A rover's front camera is panned by a 12 mm gearmotor that stands upright below a flat gear case. Needed: the small gear on the motor's side. Heights are from the top of the lower bush.

- Lower bush: 10 mm bore, 3 mm long. Upper bush: 6 mm bore, 3 mm long, starting at +6.7 mm.
- Mating gear: 27 teeth, module 0.8, 20°, 18 mm centres, teeth from +0.4 to +5.4 mm.
- Motor shaft: 3 mm, flatted to 2.5, entering from below and ending at +2.7 mm. The flat starts at −3.0 mm.
- The motor's small bearings mustn't carry the tooth force.
- A clutch on the camera's post slips at 0.65 N m, which is 60 N at the teeth.
- Greased, closed case; occasional slow turns in both directions. One a year.

With 60 N on a 5 mm face the tooth stress is 60 / (5 × 0.8 × 0.31), about 48 MPa. So 42CrMo4 needs no hardening, and the gear is finished once it is turned, broached and hobbed. The centres give it 18 teeth.

Both bushes carry it, on journals of 9.96 mm below and 5.96 mm above, turned in one chucking so that they run true to each other. The motor's shaft floats in a D-bore with 0.05 mm a side and passes on torque alone.

That bore is 6 mm long, just more than the shaft reaches. Above it a 3.5 mm hole runs out through the top. It gives the broach a way through and leaves 1.2 mm of wall in the thin journal.

The teeth are 6.4 mm long and fill the space between the bushes but for 0.3 mm of float.

The part in CadQuery (millimetres):

```python
"""Pan pinion. Its own two journals take the tooth force; the motor's shaft floats in its D-bore and only turns it.

z = 0 is the lower journal's end, which lies 2.85 mm below the top of the lower bush when the pinion is in the middle of its float.
"""

import math
import cadquery as cq

LEAD = 0.3  # lead-in on shaft ends and bores
PLAY = 0.04  # running fit, off the shaft
END_FLOAT = 0.3  # of a gear between its bushes
COUPLING_PLAY = 0.05  # a side, in a D-bore that takes only torque from a motor's shaft
JOURNAL_D = 6
MODULE, BACKLASH = 0.8, 0.06
MICRO_SHAFT_D = 3
MICRO_FLAT = 1
SPINDLE_D = 10
SPINDLE_BORE = 4
PAN_TEETH = (18, 27)
PAN_CASE_H = 10
PAN_FLOOR_T = 3.3
PAN_BUSH_L = 3


def polar(radius, angle):
    return radius * math.cos(math.radians(angle)), radius * math.sin(math.radians(angle))


def tip_d(teeth):
    return MODULE * (teeth + 2)


def cut_teeth(blank, teeth, z, face):
    """Cuts involute teeth of 20 degrees into a blank; one tooth lies on x."""
    pitch_r = MODULE * teeth / 2
    base_r, root_r, out_r = pitch_r * math.cos(math.radians(20)), pitch_r - 1.25 * MODULE, pitch_r + 1.2 * MODULE

    def involute(r):
        return math.sqrt(max(r / base_r, 1) ** 2 - 1) - math.acos(min(base_r / r, 1))

    def flank(r, side):
        return polar(r, side * math.degrees(math.pi / teeth / 2 + BACKLASH / 2 / pitch_r + involute(r) - involute(pitch_r)))

    mid_r = (base_r + out_r) / 2
    gap = (
        cq.Workplane("XY")
        .workplane(offset=z)
        .moveTo(*flank(root_r, -1))
        .lineTo(*flank(base_r, -1))
        .threePointArc(flank(mid_r, -1), flank(out_r, -1))
        .lineTo(*flank(out_r, 1))
        .threePointArc(flank(mid_r, 1), flank(base_r, 1))
        .lineTo(*flank(root_r, 1))
        .close()
        .extrude(face)
    )
    for k in range(teeth):
        blank = blank.cut(gap.rotate((0, 0, 0), (0, 0, 1), (k + 0.5) * 360 / teeth))
    return blank


def d_bore(d, flat, play, depth):
    """Broached to a motor's flatted shaft."""
    r, x = d / 2 + play, flat + play
    y = math.sqrt(r**2 - x**2)
    return cq.Workplane("XY").moveTo(x, y).threePointArc((-r, 0), (x, -y)).close().extrude(depth)


PAN_PINION_FACE = PAN_CASE_H - PAN_FLOOR_T - END_FLOAT
PAN_PINION_L = PAN_PINION_FACE + 2 * PAN_BUSH_L
PAN_D_BORE_L = 6

lower_journal = (
    cq.Workplane("XY")
    .circle((SPINDLE_D - PLAY) / 2)
    .extrude(PAN_BUSH_L)
    .faces("<Z")
    .edges()
    .chamfer(LEAD)
)
head = (
    cq.Workplane("XY")
    .workplane(offset=PAN_BUSH_L)
    .circle(tip_d(PAN_TEETH[0]) / 2)
    .extrude(PAN_PINION_FACE)
    .edges("%CIRCLE")
    .chamfer(LEAD)
)
upper_journal = (
    cq.Workplane("XY")
    .workplane(offset=PAN_BUSH_L + PAN_PINION_FACE)
    .circle((JOURNAL_D - PLAY) / 2)
    .extrude(PAN_BUSH_L)
    .faces(">Z")
    .edges()
    .chamfer(LEAD)
)
room = (
    cq.Workplane("XY")
    .workplane(offset=PAN_D_BORE_L)
    .circle((SPINDLE_BORE - 0.5) / 2)
    .extrude(PAN_PINION_L - PAN_D_BORE_L)
)

pinion = (
    lower_journal.union(head)
    .union(upper_journal)
    .cut(room)
    .cut(d_bore(MICRO_SHAFT_D, MICRO_FLAT, COUPLING_PLAY, PAN_D_BORE_L))
)

result = cut_teeth(pinion, PAN_TEETH[0], PAN_BUSH_L, PAN_PINION_FACE)
```
